Two steel yoke plates join the robot's uprights under its head, and the front one carries the neck. A part is needed between them so that a push on the head loads both.

Datum: midway between the plates and between the two screws; x across, y up, z forward. The plates' inner faces are at z ±20, and here they reach from y -13.5 to 13.5. Two M5 screws cross from plate to plate at x ±22, y 0. A plastic collar stands on top, with its bosses at y 12.5 and two M4 screws coming down at x ±10, z 0. Cables pass at x 38 to 50 on both sides and must not be touched.

Worst case: 100 N on top of the head, which gives 26 N m in the front plate about the x axis. Indoors, 500 a year.

The job is to fill a 40 mm gap stiffly and give the collar a thread. A length of aluminium bar does that: sawn from 6061-T6, then drilled and tapped.

The block is 40 mm deep to match the gap and 25 mm high, so it stays inside the plates' 27 mm and its top meets the collar's bosses. When the head is pushed back, the front plate pivots on the block's upper edge, 12.5 mm from the screws. At worst that asks 26 / 0.0125 = 2.1 kN, or about 1 kN from each M5 screw, well within its strength.

The length is 60 mm: enough for the screws at ±22 mm and 8 mm clear of the cables. The M5 holes are 5.5 mm. The two M4 threads are 12 mm deep and lie between them with about 7 mm of metal to the holes.

The model, in build123d:

```python
"""Neck block."""

import math
from build123d import *

CLEAR = {3: 3.4, 4: 4.5, 5: 5.5, 6: 6.6, 8: 9}
PITCH = {3: 0.5, 4: 0.7, 5: 0.8, 6: 1, 8: 1.25}
BASE_L = 496
TUBE = (20, 40, 2)
NECK_BLOCK = (60, 25, TUBE[1])
NECK_BOLTS = 44
COLLAR_SCREWS = 20
COLLAR_THREAD = 12


def tan(angle):
    return math.tan(math.radians(angle))


CUT = Mode.SUBTRACT


def both_sides(points):
    return [(s * x, y) for s in (-1, 1) for x, y in points]


def facing_up(wire):
    face = Face(wire)
    return face if face.normal_at().Z > 0 else -face


def holes(points, d, plane=Plane.XY, depth=None):
    """Through holes, or holes that reach depth to each side of the plane."""
    with Locations([plane * Pos(*p) for p in points]):
        Cylinder(d / 2, 2 * (depth or BASE_L), mode=CUT)


def turned(profile):
    """A solid of revolution about z from (radius, z) corners."""
    with BuildPart() as part:
        with BuildSketch(Plane.XZ):
            add(facing_up(Wire.make_polygon(profile)))
        revolve(axis=Axis.Z)
    return part.part


def tapped_hole(d, depth):
    """A blind thread down from the origin, with the tap drill's hole and point under it."""
    core, bottom = (d - PITCH[d]) / 2, -depth - 3 * PITCH[d]
    return turned([(0, 0), (d / 2, 0), (d / 2, -depth), (core, -depth), (core, bottom), (0, bottom - core / tan(59))])


COLLAR_HOLES = both_sides([(COLLAR_SCREWS / 2, 0)])
ALONG_Y = Plane(origin=(0, 0, 0), x_dir=(1, 0, 0), z_dir=(0, 1, 0))  # its y points back

with BuildPart() as block:
    Box(*NECK_BLOCK)
    holes(both_sides([(NECK_BOLTS / 2, 0)]), CLEAR[5])
    with Locations([ALONG_Y.offset(NECK_BLOCK[1] / 2) * Pos(*p) for p in COLLAR_HOLES]):
        add(tapped_hole(4, COLLAR_THREAD), mode=CUT)

result = block.part
```
